A robot's turret has a hollow column where cable plugs are joined. We need the lid for its hand window; two motor leads leave through it.

Datum: centre of the window, x forward, y down.

- Window: 100 × 72 mm, corners rounded to 30 mm, in a flat milled face with a 0.5 mm gasket.
- Threads in that face: four M5 at x = ±53, y = ±39.
- Leads: 13 and 10 mm thick, each finished with its small plugs on. The plugs pass a 30 mm hole. A split gland, M32 × 1.5 and about 40 mm across its corners, then closes round each lead.

The lid carries no load but the tug of the leads. Abrasive dust outside, none allowed inside. 400 a year.

This is a flat lid with two threaded holes, so I laser-cut it from 4 mm mild steel, then drill and tap it in a jig. It is painted with the threads masked.

The plate is 126 × 98 mm. It overlaps the window by 13 mm all round, which gives the gasket a broad band and leaves at least 8 mm from each screw's centre to the edge. The corners are rounded to 14 mm.

The glands screw straight into the plate. At a pitch of 1.5 mm, 4 mm of steel gives between two and three turns. That is enough for a gland that only holds a lead, and it saves nuts inside, where a hand hardly fits. The two holes stand 48 mm apart, so about 8 mm stays free between the glands' corners for a spanner. They lie 6 mm below the centre.

CAD program (FreeCAD, mm):

```python
"""Bay cover."""

import FreeCAD as App
import Part
from FreeCAD import Vector

CLEARANCE = {3: 3.4, 4: 4.5, 5: 5.5, 6: 6.6, 8: 9, 10: 11, 12: 13.5}  # ISO 273 medium


def grid(firsts, seconds):
    return [(a, b) for a in firsts for b in seconds]


SPLIT_THREAD = 32  # a gland in two halves closes round a finished lead, whose small plugs pass its hole
BAY_COVER_THICK = 4
BAY_COVER_OUTLINE = (126, 98, 14)  # width, height, corner radius
BAY_SCREWS = (5, grid((-53, 53), (-39, 39)))
BAY_GLANDS = (SPLIT_THREAD, grid((-24, 24), (6,)))


def drills(d, depth, at):
    return [Part.makeCylinder(d / 2, depth + 2, Vector(x, y, -1)) for x, y in at]


wide, high, r = BAY_COVER_OUTLINE
thick = BAY_COVER_THICK
m, screws = BAY_SCREWS
gland, glands = BAY_GLANDS

piece = Part.makeBox(wide, high, thick, Vector(-wide / 2, -high / 2, 0))
upright = [e for e in piece.Edges if e.BoundBox.ZLength > thick / 2]
piece = piece.makeFillet(r, upright)

cuts = drills(CLEARANCE[m], thick, screws) + drills(gland, thick, glands)
piece = piece.cut(Part.makeCompound(cuts))

result = piece
Part.show(result)
```
